The pedestal of our rock breaker has a window in its 20 mm front wall, and the wall needs stiffening behind each side of it. With the boom swung out, 229 kN of sideways shear must cross the window's height, shared by both sides.

Heights are above the ledge, widths from the wall's middle:
- Window: 380 wide, from 390 to 650 high, corners R60.
- Horizontal stiffeners behind the wall: the lower one's top face is at 298, the upper one's underside at 686.
- Side wall: inner face at 292.
- A swing cylinder moves close behind the wall. Its screw heads, 16 across, sweep out to 215 at height 485.

The piece can be joined to the wall, the stiffeners and the side wall. Outdoors, dusty. We need 120 a year, two per machine, and one shape must serve both sides.

Each side of the window works as a short upright that is bent by the shear. Where its straight edge ends, 70 mm from mid-height, it carries 114.5 kN × 0.07 m = 8.0 kN m. The wall's own 110 × 20 mm strip would see about 199 MPa. A doubler of 25 mm, at least 85 mm wide there, brings that down to about 130 MPa. The corners themselves will read higher.

So the piece is a C of 25 mm S355 plate, laser-cut, 388 mm high to fit between the stiffeners. Its arms run above and below the window to 100 mm from the middle. Its inner edge follows the window 8 mm further out, which leaves a strip of wall for the weld, and its corners are R68.

A shallow arc of R60 takes another 20 mm out at height 485. The edge there lies at 218 mm, clear of the screw heads. The plate is flat and has no handed features, so turned over it fits the other side.

The model, in build123d:

```python
"""Jamb. With the boom to one side, the lift's full 125 kN m send 229 kN of shear across the window: 220 MPa in its corners, and 175 at the rated moment."""

from build123d import *

WALL = 8
BOX_W = 600
BOX_INSIDE = BOX_W - 2 * WALL
WINDOW_W, WINDOW_Z, WINDOW_R = 380, (390, 650), 60
JAMB_T, JAMB_IN, JAMB_LAND = 25, 100, 8  # a doubler behind each side of the window
JAMB_RELIEF, JAMB_RELIEF_R = 20, 60  # for the swing cylinder's gland screws
STIFFENER_T = 20
STIFFENER_Z = (278, 686)
SWING_Z = 485  # height of the swing cylinders

low, high = STIFFENER_Z[0] + STIFFENER_T, STIFFENER_Z[1]
with BuildPart() as jamb:
    with BuildSketch():
        with Locations((JAMB_IN, low)):
            Rectangle(BOX_INSIDE / 2 - JAMB_IN, high - low, align=Align.MIN)
        with Locations((0, sum(WINDOW_Z) / 2)):
            RectangleRounded(WINDOW_W + 2 * JAMB_LAND, WINDOW_Z[1] - WINDOW_Z[0] + 2 * JAMB_LAND, WINDOW_R + JAMB_LAND, mode=Mode.SUBTRACT)
        with Locations((WINDOW_W / 2 + JAMB_LAND + JAMB_RELIEF - JAMB_RELIEF_R, SWING_Z)):
            Circle(JAMB_RELIEF_R, mode=Mode.SUBTRACT)
    extrude(amount=JAMB_T)

result = jamb.part
```
